In a phone stand this part links a phone clamp to the arm's round head. The clamp rolls on it, and both come off the arm when the user means them to.

Datum: the roll axis at the middle of the head's 8 mm thickness. "Up" is along the arm, away from its tip.

- Slot in the head, open at the tip: closed end 8 up, 20.9 wide there, 2.5 thick at the axis, widening 0.55° a side toward the tip. From 4.6 down it runs the head's full width.
- A 13.2 wide channel leads through the head on the phone side.
- The other wall has a pocket 7.4 wide, from 9.3 to 12.35 down, reaching 2.2 from mid-thickness. The head ends 14.5 down.
- Clamp: flat face 5.1 toward the phone, with a 4 mm steel pivot. Shim and springs (6.4 across, 150 N) seat at 2.9; with the M2 screw head they take 3.9.
- Hold 0.13 N m of roll and 5 N of pull toward the tip.
- 200,000 a year.

The part must slide, spring and rub, which points to acetal; it is moulded in one piece.

The flange is a wedge that matches the slot with 0.04 mm a side, so it enters freely and is snug only when home. A 13 mm neck passes through the channel to the clamp's face. Under 150 N that end face should give about 0.2 N m of roll friction, against the 0.13 asked. The spring well comes in from the other side and leaves 2.0 mm of floor round the 4.06 bore, where the end face is sunk by 0.2.

A tongue 7 wide and 1.1 thick runs toward the tip between two ears. Its square catch, 0.85 high, stands 12.0 down, and the pocket's edge is at 12.35. That 0.35 lets the catch swing in as the tongue straightens. Going in, the tongue strains by 1.5 × 1.1 × 0.74/6.9² = 2.6 %, which acetal takes for a moment. The tongue ends 17 down, 2.5 past the head, where a finger can press it.

The model, in CadQuery:

```python
"""Swivel disc."""

import math
import cadquery as cq

core_draft = 0.55
stack_well = 6.6
journal_d = 4
journal_play = 0.06
arm_y = 32
head_r = 14.5
slit_end = -4.6
disc_half = 10.4
disc_top = 8
disc_t = 2.4
neck_d = 13
roll_seat = 2.9
latch_half, latch_t, latch_end, catch_z, barb, barb_len = 3.5, 1.1, -17, -12, 0.85, 2.4  # a square catch; the clamp comes off only with its tab pressed
clamp_y = 40
tilt_y = -0.7
tilt_r = 2.2


def tan(degrees):
    return math.tan(math.radians(degrees))


def both(*points):
    """The points and their mirror images across x = 0."""
    return [*points, *((-x, y) for x, y in reversed(points))]


def slot_half(z):
    """Half the thickness of the slot in the arm's head, which opens toward the tip."""
    return disc_t / 2 - z * tan(core_draft)


def slot_flank(z):
    return disc_half + (disc_top - z) * tan(core_draft)


def turned(*points):
    """A profile (radius, y) revolved about the y axis."""
    return cq.Workplane("XY").polyline(points).close().revolve(360, (0, 0, 0), (0, 1, 0))


face, gap, low = clamp_y + tilt_y - tilt_r - arm_y, latch_half + 1, slit_end - 3.5

slot_wedge = (
    cq.Workplane("YZ")
    .polyline(both((slot_half(20), 20), (slot_half(-20), -20)))
    .close()
    .extrude(20, both=True)
)
disc = (
    cq.Workplane("XZ")
    .polyline(both((slot_flank(disc_top), disc_top), (slot_flank(slit_end - 1), slit_end - 1), (disc_half - 2.4, low), (gap, low), (gap, slit_end)))
    .close()
    .extrude(2, both=True)
    .edges("|Y").edges(">Z").fillet(0.6)
    .intersect(slot_wedge)
)

# the neck, whose end is the roll's friction face: 0.2 N m
narrowing = (face - 1) * tan(core_draft)
neck_flat = (
    cq.Workplane("YZ")
    .polyline([(1, slit_end), (face, slit_end + narrowing), (face, neck_d), (1, neck_d)])
    .close()
    .extrude(neck_d, both=True)
)
neck = turned((0, 1), (neck_d / 2, 1), (neck_d / 2 - narrowing, face), (0, face)).intersect(neck_flat)

near = -slot_half(slit_end)
far, tab = near + latch_t, -head_r - 0.7
latch = (
    cq.Workplane("YZ")
    .polyline([
        (far, slit_end + 0.5), (near, slit_end + 0.5), (near, catch_z + barb_len), (near - barb, catch_z + 0.5), (near - barb, catch_z), (near, catch_z),
        (near, tab), (near - 1, tab - 0.4), (near - 1, latch_end), (far, latch_end),
    ])
    .close()
    .extrude(latch_half, both=True)
    .edges("|X").edges("<Z").edges("<Y").fillet(0.4)
)

journal_r = (journal_d + journal_play) / 2
bore = turned(
    (0, face), (7.6 / 2, face), (7.6 / 2 - 0.2, face - 0.2), (journal_r, face - 0.2), (journal_r, roll_seat),
    (stack_well / 2, roll_seat), (stack_well / 2 + 5 * tan(core_draft), roll_seat - 5), (0, roll_seat - 5),
)

result = disc.union(neck).union(latch).cut(bore)
```
